Each wing of a take-apart model aircraft slides sideways onto its pod along a spar. Your part sits in the wing's root 169 mm ahead of that spar. It stops the wing from pitching about the spar, and it snaps home so that the user feels the wing is on.

Datum: the plane where wing and pod meet. The pod has a window 6.4 mm wide and 6.6 mm high. Its floor lies between 8.7 and 10.5 mm behind the datum, with free space to 15.5 mm. A funnel, 9 mm high at the mouth, leads to it.

On the wing side there is foam, 34 mm deep and free for 60 mm along the root. Expect 10 N up or down at the window. It must come off again with a firm pull and no tool. Outdoors, 6,000 a year.

Two barbed prongs do both jobs: their height carries the pitching load and their barbs give the snap.

Each prong is 14 mm long, 1.6 mm thick and 6 mm high. The barbs measure 7.4 mm across against a 6.4 mm window, so each prong bends 0.5 mm. Over 11.2 mm that strains the root by 1.5 × 1.6 × 0.5 / 11.2² = 1%, which ASA takes repeatedly if the root is rounded. Sharp corners at the flange would roughly double the strain there, and the prongs could crack after repeated use. So each prong has a radius of 0.8 mm, half its thickness, at its root, on its inner and its outer face. The pod's funnel is 11.4 mm wide at the mouth, which clears them. The barbs' rear faces slope at 45°, so a pull releases them.

For 10 N up or down, shared by two prongs on a 10 mm lever, the stress is 50 / 9.6 = 5 MPa. The last 3 mm thin from 6 to 3 mm in height, to find the funnel.

A 42 x 20 mm flange, 2.4 mm thick, bears on the root. Behind it a blade, 30 mm wide, is glued deep into the foam. The injection mould parts on the middle plane, so the barbs need no slide.

The model, in build123d:

```python
"""Wing clip. Two barbed prongs that snap into the pod ahead of the spar."""

from build123d import *

DRAFT = 0.6
TIP_TAPER = 3
CLIP = (42, 20)
PRONG_LONG, PRONG_IN, PRONG_OUT, PRONG_HIGH, BARB, CLIP_CUP = 14, 1.5, 3.1, 6, 0.6, 10.5
PRONG_ROOT = 0.8  # radius where a prong meets the flange: a sharp corner would double the strain


def rectangle(u0, u1, v0, v1):
    return [(u0, v0), (u1, v0), (u1, v1), (u0, v1)]


barb = CLIP_CUP + 0.1
with BuildPart() as clip:
    with BuildSketch():
        Polygon(*rectangle(0, 2.4, -CLIP[0] / 2, CLIP[0] / 2), align=None)
    extrude(amount=CLIP[1] / 2, both=True, taper=DRAFT)
    with BuildSketch():
        Polygon(*rectangle(1, 18, -15, 15), align=None)  # anchor in the foam
    extrude(amount=1.2, both=True)
    with BuildSketch() as prong:
        Polygon((1, PRONG_IN), (1, PRONG_OUT), (-barb, PRONG_OUT), (-barb - BARB, PRONG_OUT + BARB), (-PRONG_LONG, PRONG_OUT - 0.6), (-PRONG_LONG, PRONG_IN), align=None)
        Polygon(*rectangle(0.05, 2, PRONG_IN - 1, PRONG_OUT + 1), align=None)  # a foot, just under the flange's drafted face
        fillet(prong.vertices().group_by(Axis.X)[-2].sort_by(Axis.Y)[1:-1], PRONG_ROOT)
        mirror(about=Plane.XZ)
    extrude(amount=PRONG_HIGH / 2, both=True)
    with BuildSketch(Plane.XZ):
        Polygon((-PRONG_LONG, PRONG_HIGH / 4), (TIP_TAPER - PRONG_LONG, PRONG_HIGH / 2), (-PRONG_LONG, PRONG_HIGH / 2), align=None)
        mirror(about=Plane.XZ)
    extrude(amount=CLIP[0] / 2, both=True, mode=Mode.SUBTRACT)

result = clip.part
```
